- Job: give the front right edge of a robot's thermoformed lower shell a true, watertight seat for the cover's seal.
- Datum: depth inward from the outer skin, height from the middle of the seam gap (mm).
- Shell: wall 3 thick, its trimmed edge at about −0.6 and not accurate.
- Seal: sponge strip 5.4 wide, 7 high, to be squeezed by about a third.
- Cover's ledge: flat underside at +0.6, reaching in to depth 11.5. It must find its place when lowered, and shift inward by no more than 2.5.
- Run: from the next length at x 180 ahead of the axle, round the nose corner (half-width 230, front at x 412), to the window opening 76 right of the middle.
- Outdoors, in rain and washing water.
- 100 a year.

The seat must be truer than the shell's edge and follow a curve in plan and height. Sintered PA12 does that without a tool. Paint closes its pores, since water would otherwise creep through under the seal.

The groove is 6 mm wide, so the 5.4 mm strip drops in, and its floor lies at −4. With the ledge at +0.6 the strip is pressed from 7 to 4.6 mm, about a third. Under the groove 2 mm of nylon remains.

Behind it a 2 mm dam rises to +6. It stops water that passes the strip, and its bevelled top guides the ledge as the cover comes down. Its face at depth 13.5 leaves the ledge 2 mm of play.

The outer side follows the shell's inside for 5.4 mm of height, with 0.08 mm for adhesive. Bonded in a jig, the flange sets the seal's height whatever the trimmed edge does.

The part in CadQuery (millimetres):

```python
"""Right nose tub flange. x runs ahead from the axle, y to the left from the middle, z up from the ground; the middle of the seam's gap lies at z 196 to 197 here."""

import cadquery as cq

WHEEL_Y = 288
WALL = 3  # formed from 4 mm sheet
TOP_Z = 296
NOSE_FLOOR_Z = 144
SEAM_GAP = 1.2
GROOVE = (5.5, 11.5)
GROOVE_FLOOR = -4
SILL_FOOT = -6
DAM = (13.5, 15.5)
DAM_H = 6
FLANGE_FRONT, BOND = 180, 0.08
SEAM = [(412, 0, 196), (411, 55, 196), (404, 134, 196), (389, 193, 196), (362, 227, 196), (300, 231, 196), (225, 229, 196), (152, 225, 197), (100, 215, 210),
        (55, 202, 225), (10, 195, 234), (-30, 195, 235), (-110, 195, 238), (-150, 195, 239), (-232, 190, 240), (-234, 150, 240), (-234, 70, 240), (-234, 0, 240)]
# the chine below each point of the seam, and the run of its rounding
TUB = [
    ((407, 0, 169), 5),
    ((405, 55, 169), 5),
    ((393, 129, 162), 5),
    ((378, 185, 155), 5),
    ((354, 216, 154), 5),
    ((298, 220, 154), 5),
    ((225, 219, 154), 5),
    ((158, 216, 154), 5),
    ((104, 208, 173), 5),
    ((56, 196, 186), 5),
    ((10, 190, 186), 5),
    ((-30, 190, 186), 5),
    ((-110, 190, 186), 5),
    ((-150, 190, 186), 5),
    ((-225, 184, 186), 5),
    ((-227, 146, 186), 5),
    ((-227, 70, 186), 5),
    ((-227, 0, 186), 5)]
WINDOW_X = 412
WINDOW_HALF = 74
WINDOW_GAP = 2


def toward(a, b, run):
    return a + (b - a).normalized() * run


def both_sides(half):
    """The stations all round, from those of the left half."""
    return half + [[cq.Vector(p.x, -p.y, p.z) for p in rib] for rib in half[-2:0:-1]]


def tub_net():
    """For each station the section from the seam down to the chine: points on the skin, with a control point between each two."""
    half = []
    for seam, (chine, r1) in zip(SEAM, TUB):
        rim, p = cq.Vector(*seam) - cq.Vector(0, 0, SEAM_GAP / 2), cq.Vector(*chine)
        a = toward(p, rim, r1)
        half.append([rim, (rim + a) * 0.5, a, p])
    return both_sides(half)


def mitre(a, b):
    return (a + b) * (1 / (1 + a.dot(b)))


def moved_in(net, depth):
    """The two ends of the straight wall at each station, depth inside the skin; the rim keeps its height."""
    count = len(net)

    def normal(j, i):  # halfway between two stations
        a, b = net[j % count], net[(j + 1) % count]
        across = a[i + 1] + b[i + 1] - a[max(i - 1, 0)] - b[max(i - 1, 0)]
        return across.cross(b[i] - a[i]).normalized()

    def outward(j, i):  # a control point moves further than the skin, since the curve passes inside it
        way = mitre(normal(j - 1, i), normal(j, i))
        return way * (1 / way.Length ** 0.25)

    out = []
    for j, rib in enumerate(net):
        rim_way, wall_way = outward(j, 0), outward(j, 2)
        down = rib[1] - rib[0]
        rim_way = rim_way - down * (rim_way.z / down.z)
        out.append((rib[0] - rim_way * depth, rib[2] - wall_way * depth))
    return out


SKIN = tub_net()
INSIDE = moved_in(SKIN, WALL)
BONDED = moved_in(SKIN, WALL + BOND)


def at_seam(depth, rise):
    """A line round the body, by its control points: depth inside the skin, rise over the middle of the seam's gap."""
    lift = cq.Vector(0, 0, SEAM_GAP / 2 + rise)
    return [a[0] + (b[0] - a[0]) * (depth / WALL) + lift for a, b in zip(SKIN, INSIDE)]


def at_wall(run):
    """The same on the inside of the tub, run from its edge, or as far as the wall is straight."""
    return [toward(rim, end, min(run, (end - rim).Length)) for rim, end in BONDED]


def span(line, j):
    """The curve of a line at station j; the curves meet without a kink."""
    before, here, after = (line[k % len(line)] for k in (j - 1, j, j + 1))
    return cq.Edge.makeBezier([(before + here) * 0.5, here, (here + after) * 0.5])


def seam_ring(lines):
    """A closed section, swept round the seam."""
    curves = [[span(line, j) for j in range(len(line))] for line in lines]
    faces = [
        cq.Face.makeRuledSurface(a, b)
        for line, following in zip(curves, curves[1:] + curves[:1])
        for a, b in zip(line, following)
    ]
    return cq.Solid.makeSolid(cq.Shell.makeShell(faces))


def seam_flange():
    """All round, inside the edge of the tub."""
    edge, (outer, inner), (foot, back) = -SEAM_GAP / 2, GROOVE, DAM
    section = [(outer, edge), (outer, GROOVE_FLOOR), (inner, GROOVE_FLOOR), (inner, edge), (foot, edge), (foot, DAM_H - 2), (back - 1, DAM_H), (back, DAM_H), (back, edge - 2), (foot - 0.5, SILL_FOOT)]
    return seam_ring([at_wall(0), *(at_seam(*point) for point in section), at_wall(edge - SILL_FOOT)])


def make_right_nose_tub_flange():
    """One of the three lengths on the right. With the three on the left they are bonded to the shell and to each other in a jig, which sets their height, so that the trimmed edge doesn't."""
    rear, front = FLANGE_FRONT + BOND / 2, WINDOW_X + 10
    inner = WINDOW_HALF + WINDOW_GAP
    length = cq.Workplane("XY", origin=(rear, -WHEEL_Y, NOSE_FLOOR_Z)).box(
        front - rear, WHEEL_Y - inner, TOP_Z - NOSE_FLOOR_Z, centered=False
    )
    return cq.Workplane(obj=seam_flange()).intersect(length)


result = make_right_nose_tub_flange()
```
